The inlet half of a small blower's housing is to be designed. Datum: impeller's axis x 0, z 0; seam y 0, this half negative; x rearward, z up; mm.

- Other half: its air space spirals from radius 22.5, at 134° up from the rear, over the top and round to 30.2 at the front, 314° in all. There it runs into an upright duct, 12.4 wide about x -24, open at z 34. A lip 0.6 thick and 0.8 high stands round this space and enters the cover. Pilots for 2.3 tapping screws are at (x, z) (-11.8, 25.4), (27.8, -14.8), (-27, -20).
- Impeller: 40 across; its blades start 11.2 from the axis and end at y -4.7.
- Flow 1.5 l/s, drawn from the cover's side; pressure up to 200 Pa.
- Indoor toy, whose head encloses the blower; 200,000 a year.

Air enters here, so the opening matters most. It is a round eye of 25 mm, just outside the blades' inner edge, and the air passes it at 1.5 l/s / 491 mm² = 3 m/s. Its outer edge is bevelled, which eases the air in.

The rest follows the other half's spiral and duct, 6 mm deep. That leaves 1.3 mm between the blades and the wall: enough for the impeller's wobble and end play, and little enough to limit the air that slips back to the eye.

The cover is moulded in ABS with 1.5 mm walls, far stronger than 200 Pa asks, but easy to fill. Its sides are drafted, so it leaves the mould without slides.

At the seam, a rebate takes the lip with 0.1 mm of play at its side and its end. The halves then meet on their flat rims, and the joint stays shut without a gasket. Three ears, 1.6 mm thick with 2.5 mm holes, take the screws.

The model, in CadQuery:

```python
"""Scroll cover. The half with the inlet. Drawn from the toy's origin: the impeller's axis lies at x -24, z 79."""

import math
import cadquery as cq

INNER_WALL = 1.5  # housings inside
DRAFT = 0.6  # degrees
TRUNK_X = -48
CLEAR_D = 2.5
POST_D = 4.8
POST_FLOOR = 1.6
LAP_PLAY = 0.1
FAN_AT = (-24, 79)
FAN_EYE = 25
SCROLL_HALF, SCROLL_START, DUCT_W, DUCT_TOP = 6, (134, 22.5), 12.4, 113
SCROLL_LAP, SCROLL_LAP_H = 0.6, 0.8  # the lip at its seam
SCROLL_SCREWS = [(-35.8, 104.4), (3.8, 64.2), (-51, 59)]


def sin(degrees):
    return math.sin(math.radians(degrees))


def cos(degrees):
    return math.cos(math.radians(degrees))


def tan(degrees):
    return math.tan(math.radians(degrees))


def scroll_outline(grow, y, top):
    """The volute and the duct that rises from it, in the side view."""
    (cx, cz), (start, r0) = FAN_AT, SCROLL_START
    r1 = cx - TRUNK_X + DUCT_W / 2
    first = start - 4.2 * max(grow, 0)
    angles = [first - (first + 180) * k / 12 for k in range(13)]
    radii = [r0 + grow + (r1 - r0) * (start - a) / (start + 180) for a in angles]
    spiral = [(cx + r * cos(a), cz + r * sin(a)) for r, a in zip(radii, angles)]
    front, back = TRUNK_X - DUCT_W / 2 - grow, TRUNK_X + DUCT_W / 2 + grow
    return (
        cq.Workplane("XZ", origin=(0, y, 0))
        .spline(spiral)
        .lineTo(front, top)
        .lineTo(back, top)
        .lineTo(back, spiral[0][1] + 0.3)
        .close()
    )


def scroll_form(grow):
    """One half of the blower's housing, or with no growth the air space in it."""
    depth, top = SCROLL_HALF + grow, DUCT_TOP + (INNER_WALL - grow)
    lean = depth * tan(DRAFT) * 1.2
    seam = scroll_outline(grow, 0, top).val()
    outside = scroll_outline(grow - lean, -depth, top - lean).val()
    return cq.Workplane(obj=cq.Solid.makeLoft([seam, outside], True))


def scroll_ear(x, z, d, thickness):
    """An ear that reaches from the housing's wall to a screw."""
    inward = (FAN_AT[0] - x, 0, FAN_AT[1] - z)
    return (
        cq.Workplane(cq.Plane(origin=(x, 0, z), xDir=inward, normal=(0, -1, 0)))
        .center(3, 0)
        .slot2D(6 + d, d)
        .extrude(thickness, taper=1)
    )


cover = scroll_form(INNER_WALL)
for x, z in SCROLL_SCREWS:
    cover = cover.union(scroll_ear(x, z, POST_D + 0.2, POST_FLOOR))

# the air space, and the room for the lip at the seam, which runs past the duct's end
cover = cover.cut(scroll_form(0))
cover = cover.cut(scroll_outline(SCROLL_LAP + LAP_PLAY, 0, DUCT_TOP + 1).extrude(SCROLL_LAP_H + LAP_PLAY))

# the inlet, with a flared mouth
eye = (
    cq.Workplane("XY", origin=(FAN_AT[0], 0, FAN_AT[1]))
    .polyline([
        (0, -(SCROLL_HALF - 1)),
        (FAN_EYE / 2, -(SCROLL_HALF - 1)),
        (FAN_EYE / 2, -(SCROLL_HALF + 0.6)),
        (FAN_EYE / 2 + 1.5, -(SCROLL_HALF + 2.1)),
        (0, -(SCROLL_HALF + 2.1)),
    ])
    .close()
    .revolve(360, (0, 0), (0, 1))
)
cover = cover.cut(eye)

# the screws' holes
cover = cover.cut(cq.Workplane("XZ").pushPoints(SCROLL_SCREWS).circle(CLEAR_D / 2).extrude(3))

result = cover
```
